Two ropes carry a lifting door, one at each side. This shaft makes their sheaves turn together and links them to a motor. Datum: x = 0 at the left bearing.

- Bearings with a 12 mm bore and grub screws at x = 0, 487.5 and 1,510. The left one's ring reaches x = -9.
- Ropes run at x = 33.7 and 1,476.3, at a radius of 20 mm. Each loads its sheave with 95 N, or with 155 N once the other has parted.
- The sheaves are held by 4 mm spring pins at x = 58.7 and 1,451.3.
- A clamp coupling with a 12 mm bore takes the shaft from x = 1,535 to 1,550.
- Torque: 1.5 N m. If a rope parts, 1.4 N m runs the full length; the door must stay level within 1 mm.
- Air with ethanol vapour. No lubrication.
- 40 a year.

Every bore is 12 mm, so one plain bar does it, with no shoulders: sheaves and bearings slide on from the ends, and pins and grub screws fix them. It is 1,565 mm long, from 15 mm beyond the left bearing's centre to the bottom of the coupling's bore.

Twist matters more than strength. With 1.4 N m from the left sheave to the coupling, 12 mm steel turns about 0.013 rad, or 0.27 mm at the rope. Bending is about 155 x 33.7 = 5.2 N m; even at a section weakened by a 4 mm cross hole that is about 70 MPa.

Both cross holes are drilled in the same direction. Bright 304 bar is sawn to length and left bare: it doesn't rust here, and a coating would spoil the fit in the bearings.

CAD program (OpenSCAD, mm):

```openscad
// Axle. x runs from the machine's left side, so the left bearing's centre is at x = 75.

$fn = 96;

BALL_BEARING_SLIDE_DEEP = 12.7;  // thickness of the slide at each side of the lifting door
CORNER = 95;
OPENING = [CORNER, 1565];
SLIDE_DEEP = BALL_BEARING_SLIDE_DEEP;
STILE_T = 2;
CABLE_XS = [OPENING[0] + SLIDE_DEEP + STILE_T / 2, OPENING[1] - SLIDE_DEEP - STILE_T / 2];
AXLE_D = 12;
AXLE_ENDS = [60, 1625];
PIN_OFF = 25;
PIN_HOLE_D = 4;
eps = 0.1;

module rod(d, z0, z1) {
    translate([0, 0, z0])
        cylinder(d = d, h = z1 - z0);
}

// A hole that goes down from z = 0.
module drill(d, depth = 18) {
    translate([0, 0, -depth])
        cylinder(d = d, h = depth + eps);
}

module axle() {
    difference() {
        rotate([90, 0, 90])
            rod(AXLE_D, AXLE_ENDS[0], AXLE_ENDS[1]);
        for (x = [CABLE_XS[0] + PIN_OFF, CABLE_XS[1] - PIN_OFF])
            translate([x, 0, AXLE_D / 2])
                drill(PIN_HOLE_D);
    }
}

axle();
```
